In a prosthetic knee, a housing rocks under body weight. This upright carries its two adjusting rings and stops it. Heights are from the frame's floor.

- Floor: 7 mm thick, with a 6.4 mm hole on the upright's axis.
- Stop: the housing's flat pad, a ring of 11 to 15.8 mm diameter, lands at 87.6 mm with up to 7.7 kN.
- Upper ring: M16 x 0.75, from 71.5 mm up.
- Lower ring: the same thread from 64 to 67.5 mm, with an 18.4 mm skirt bore down to 58 mm. It must not turn by itself.
- Plunger: 4.94 mm diameter, from 64.5 to 88 mm, sliding 0.65 mm each way. Its 3 mm cross pin lies at 69 mm and rests on the lower ring.
- Buffer: 10 mm diameter, standing on a seat at 82.9 mm.
- Coil spring: 17 mm across, 16 mm behind the axis, to 53.5 mm.
- 1,500 a year.

Everything here shares one axis, so the post is turned from aluminium 7075-T6 and hard anodised. The housing lands on a ring between 11 and 14.8 mm diameter, and 7.7 kN over 77 mm² is 100 MPa, which 7075 carries easily.

One M16 x 0.75 thread serves both rings. Below it an 18 mm collar fits inside the lower ring's skirt. Its groove holds a 1.5 mm O-ring, squeezed by a fifth, whose drag keeps the setting. Under the collar the shaft drops to 14 mm, which leaves 0.5 mm to the coil spring.

The head is bored 10 mm for the buffer, then 5 mm for the plunger. A cross slot 3.5 mm wide and 4.3 mm high gives the 3 mm pin its 0.65 mm each way. An M6 screw comes up through the floor into an 11 mm deep thread.

CAD program (build123d, mm):

```python
"""Post. Z counts from the height of the knee's axis, 128 mm above the frame's floor."""

import math
from build123d import *

GIVE = 4  # elastic stance flexion
PIVOT = (28, -33)
STACK_X = 3
FOOT_Z = -38
LANDING_H = 0.7
BUFFER_D = 10
BUFFER_Z = (-45.1, -39.1)
POST_THREAD = 16
POST_D = 14
POST_TAPPED = 11
POST_DRILLED = 38
POST_TOP = FOOT_Z - LANDING_H - (PIVOT[0] - STACK_X) * math.sin(math.radians(GIVE))
POST_COLLAR, POST_COLLAR_D, FRICTION_Z = (-72, -65), 18, -68
POST_SLOT_W, POST_SLOT_L, POST_BORE_END = 3.5, 4.3, -65.5
STANCE_RING_Z = (-70, -60.5)
PLUNGER_D = 5
CROSS_PIN_D = 3
CROSS_PIN_Z = STANCE_RING_Z[1] + CROSS_PIN_D / 2
FRAME_FLOOR = -128


def facing(at, way):
    """A place whose Z points that way."""
    return Plane(at, z_dir=way).location


def outline(points, plane=Plane.XZ):
    """A closed face. A third number is the radius of the arc that leads to its point, positive if it runs anticlockwise."""
    with BuildSketch(plane) as sketch:
        with BuildLine():
            for a, b in zip(points, points[1:] + points[:1]):
                if len(b) == 3:
                    RadiusArc(a[:2], b[:2], -b[2])
                else:
                    Line(a[:2], b)
        make_face()
    face = sketch.sketch.face()
    return face if face.normal_at().dot(plane.z_dir) > 0 else -face


def groove(r, root, start, width):
    """The four corners of a groove in a turned outline that runs upward."""
    return [(r, start), (root, start), (root, start + width), (r, start + width)]


POST = [(0, FRAME_FLOOR), (POST_D / 2, FRAME_FLOOR), (POST_D / 2, POST_COLLAR[0] - 2), (POST_COLLAR_D / 2, POST_COLLAR[0]), *groove(POST_COLLAR_D / 2, 8, FRICTION_Z - 1, 2),
        (POST_COLLAR_D / 2, POST_COLLAR[1]), (7.3, POST_COLLAR[1]), (7.3, POST_COLLAR[1] + 1.5), (POST_THREAD / 2, POST_COLLAR[1] + 1.5),
        (POST_THREAD / 2, POST_TOP - 0.6), (POST_THREAD / 2 - 0.6, POST_TOP)]
POST_INSIDE = [(BUFFER_D / 2, POST_TOP), (BUFFER_D / 2, BUFFER_Z[0]), (PLUNGER_D / 2, BUFFER_Z[0]), (PLUNGER_D / 2, POST_BORE_END), (0, POST_BORE_END)]

with BuildPart() as post:
    revolve(outline(POST + POST_INSIDE))
    with Locations(facing((0, 0, FRAME_FLOOR), (0, 0, -1))):
        CounterBoreHole(2.5, 3, POST_TAPPED, POST_DRILLED)
    with BuildSketch(Plane.XZ), Locations((0, CROSS_PIN_Z)):
        SlotOverall(POST_SLOT_L, POST_SLOT_W, rotation=90)
    extrude(amount=POST_THREAD, both=True, mode=Mode.SUBTRACT)

result = post.part
```
